- Locks a spraying drone's unfolded arm by hand, with gloves on and no tools.
- Datum: x outward along the arm.
- Fixed fork: thread M52 x 2 from x 0 to 18, then 49 mm round to its tips at x 42.
- Arm flange: 49 mm round, from x 42 to 48, to be drawn against the tips. An O-ring in its rim stands 0.5 mm proud. Behind it the arm is 44.8 mm round.
- To fold, the sleeve must move outward until it is clear of the fork and of the flange's front. A 50 mm collar at x 104 stops it there.
- Peak bending at the flange: 130 N m.
- Mud, fertiliser and sun.
- Six on each machine, 1,800 a year.

The sleeve has to grip a thread at one end and pull a flange with a shoulder at the other. At 1,800 a year an injection mould pays, and PA6-GF30 runs on an aluminium thread without seizing and shrugs off fertiliser.

The shoulder lies 42 mm from the mouth, so when locked the sleeve starts at x 6 and overlaps the fork's thread by 12 mm: six turns, after 30 mm of plain sliding. Backed off, its mouth stands at x 48, and its 56 mm length just reaches the collar.

The bore tapers from 50.1 to 49.3 mm, which releases the core and squeezes the O-ring at the end. I cut the thread on a lathe after moulding, so the core pulls straight out. Twelve ribs give gloves a grip.

Outside, 58 mm at the mouth leaves 2.7 mm of wall at the thread's inner end. If that ring carried the whole 130 N m, 6,040 mm³ would see 22 MPa.

The part in FreeCAD (millimetres):

```python
"""Lock sleeve. Its mouth is at z = 0 and z runs outward along the arm; when locked, z = 0 lies at the brief's x 6."""

import math

import FreeCAD as App
import Part
from FreeCAD import Vector

PITCH = {3: 0.5, 4: 0.7, 5: 0.8, 6: 1, 14: 1.5, 16: 1, 36: 1, 52: 2}
LOCK_THREAD, LOCK_THREAD_LENGTH = 52, 18  # M52 x 2
FORK_D = 49
FLANGE_END = 48
SOCKET_D = 44.8
SLEEVE_LENGTH, SLEEVE_D, SLEEVE_TRAVEL, SLEEVE_RIBS, SLEEVE_PLAY = 56, 58, 42, 12, 0.3
COLLAR_D = 50


def turned(profile):
    """A solid of revolution from (diameter, station) points."""
    points = [Vector(d / 2, 0, s) for d, s in profile]
    face = Part.Face(Part.makePolygon(points + points[:1]))
    return face.revolve(Vector(0, 0, 0), Vector(0, 0, 1), 360)


SLEEVE_THREAD_LENGTH = LOCK_THREAD_LENGTH + SLEEVE_TRAVEL - FLANGE_END + 1
SLEEVE_INSIDE = [(LOCK_THREAD - PITCH[LOCK_THREAD] + 0.1, 0), (FORK_D + SLEEVE_PLAY, SLEEVE_TRAVEL), (SOCKET_D + 2 * SLEEVE_PLAY, SLEEVE_TRAVEL),
                 (SOCKET_D + SLEEVE_PLAY, SLEEVE_LENGTH)]


def rectangle(x, length, width, z):
    """A rectangular wire centred on (x, 0, z)."""
    a, b = length / 2, width / 2
    return Part.makePolygon([Vector(x - a, -b, z), Vector(x + a, -b, z), Vector(x + a, b, z),
                             Vector(x - a, b, z), Vector(x - a, -b, z)])


def sleeve_moulding():
    body = turned([*SLEEVE_INSIDE, (COLLAR_D + 1, SLEEVE_LENGTH), (SLEEVE_D - 2, SLEEVE_TRAVEL), (SLEEVE_D, 0)])
    # grip ribs
    height = SLEEVE_TRAVEL - 1
    draft = height * math.tan(math.radians(1.5))
    x = SLEEVE_D / 2 - 0.2
    rib = Part.makeLoft([rectangle(x, 4, 5, 0), rectangle(x, 4 - 2 * draft, 5 - 2 * draft, height)], True, True)
    ribs = [rib.rotated(Vector(0, 0, 0), Vector(0, 0, 1), i * 360 / SLEEVE_RIBS) for i in range(SLEEVE_RIBS)]
    return body.fuse(ribs).removeSplitter()


sleeve = sleeve_moulding().cut(Part.makeCylinder(LOCK_THREAD / 2, SLEEVE_THREAD_LENGTH))

result = sleeve.removeSplitter()
Part.show(result)
```
